A pinion is pushed onto a splined motor shaft that points down, and needs something to hold it up against the shaft's collar. An M8 screw goes into the shaft's end; it is secured with adhesive and drawn to no more than 2 kN. The teeth are straight, so they give no thrust.

Take the pinion's lower face as datum. The shaft, 33 mm over its splines, ends 1 mm above it. The pinion's tooth gaps begin at a diameter of 46.5. A fixed gearbox face lies 15 mm below, and the pinion travels over it; keep at least 2 mm of air under the screw's head, which is 8 mm high. It runs in oil at up to 3,000 rpm. 600 a year.

This is a plain turned disc, 40 mm across and 4 thick, with a 9 mm hole.

The diameter has to lie between the splines and the tooth gaps. At 40 it bears on a solid ring of the pinion about 3 mm wide, and stays clear of the teeth. Because the shaft ends 1 mm short, the screw clamps the pinion and not the shaft.

Thickness is a matter of room and bending. With 4 mm and the 8 mm head, 3 mm of air remain over the gearbox. The screw presses near the hole while the rim is held, which for 2 kN gives about 2 × 2,000 / 4² = 250 MPa. C45 carries that, but it shows why the screw must not be drawn to its full strength.

The edges are broken by 0.5 mm, and the washer is blackened.

CAD program (build123d, mm):

```python
"""End washer. z = 0 is the face that lies on the pinion's lower face, and z points down."""

import math
from collections import namedtuple
from build123d import *

LEAD_IN = 0.5
TURNED_LEAD = (3, 1)
RELIEF_R = 1  # DIN 76
X, Y, Z = Vector(1, 0, 0), Vector(0, 1, 0), Vector(0, 0, 1)
Turned = namedtuple("Turned", "outside inside grooves cones reliefs", defaults=((), (), (), ()))
END_WASHER = Turned([(40, 4)], [(9, 4)])


def plane(at, up, x=None):
    """A plane through a point; unless told, its x lies along X, or along Y if it faces that way."""
    up = Vector(up).normalized()
    x = Vector(x) if x is not None else Y if abs(up.X) > 1e-6 else X
    return Plane(Vector(at), x - up * x.dot(up), up)


def outline(points, where=Plane.XY):
    """A closed sketch through corners (u, v) or (u, v, radius)."""
    with BuildSketch() as sketch:
        with BuildLine():
            Polyline([p[:2] for p in points], close=True)
        make_face()
        for u, v, radius in (p for p in points if len(p) == 3):
            fillet(sketch.vertices().sort_by_distance((u, v, 0))[0], radius)
    return where * sketch.sketch


def spun(points, at=(0, 0, 0), up=Z, mode=Mode.ADD):
    """Revolves corners (radius, height) about the line through a point."""
    base = plane(at, up)
    revolve(outline(points, Plane(base.origin, base.x_dir, -base.y_dir)), Axis(base.origin, base.z_dir), mode=mode)


def length_of(turned):
    return sum(length for _, length in turned.outside)


def contour(steps, way, stock=None):
    """Corners (radius, z) of stepped diameters with a lead-in on each free edge; way is 1 outside and -1 inside, stock is given by step."""
    points, z = [], 0
    for k, (d, length) in enumerate(steps):
        first, last = (not 0 <= n < len(steps) or way * (d - steps[n][0]) > 2 * LEAD_IN for n in (k - 1, k + 1))
        foot, size = d / 2 - way * LEAD_IN, LEAD_IN + (stock[k] if stock else 0)
        points += [(foot, z), (foot + way * size, z + size)] if first else [(foot + way * size, z)]
        z += length
        points += [(foot + way * size, z - size), (foot, z)] if last else [(foot + way * size, z)]
    return points


def diameter_at(steps, z):
    for d, length in steps:
        if z < length:
            return d
        z -= length
    return 0


def groove_mouth(turned, root, z):
    return min(diameter_at(turned.outside, z), diameter_at(turned.inside, z), key=lambda d: abs(d - root))


def turn(turned):
    """Revolves a turned piece about Z, and cuts its cones and grooves."""
    inside = contour(turned.inside, -1) or [(0, 0), (0, length_of(turned))]
    roots = [turned.outside[k][0] / 2 for k in turned.reliefs]
    spun([(*p, RELIEF_R) if any(math.isclose(p[0], r) for r in roots) else p for p in contour(turned.outside, 1)] + inside[::-1])
    for d, z, into in turned.cones:
        depth = TURNED_LEAD[1] * (1 if d in dict(turned.outside) else -1)
        spun([(d / 2 - depth, z), (d / 2 + depth, z), (d / 2 + depth, z + 2 * into * TURNED_LEAD[0])], mode=Mode.SUBTRACT)
    for root, z, width in turned.grooves:
        mouth = groove_mouth(turned, root, z)
        spun([(root / 2, z), (mouth / 2, z), (mouth / 2, z + width), (root / 2, z + width)], mode=Mode.SUBTRACT)


with BuildPart() as washer:
    turn(END_WASHER)

result = washer.part
```
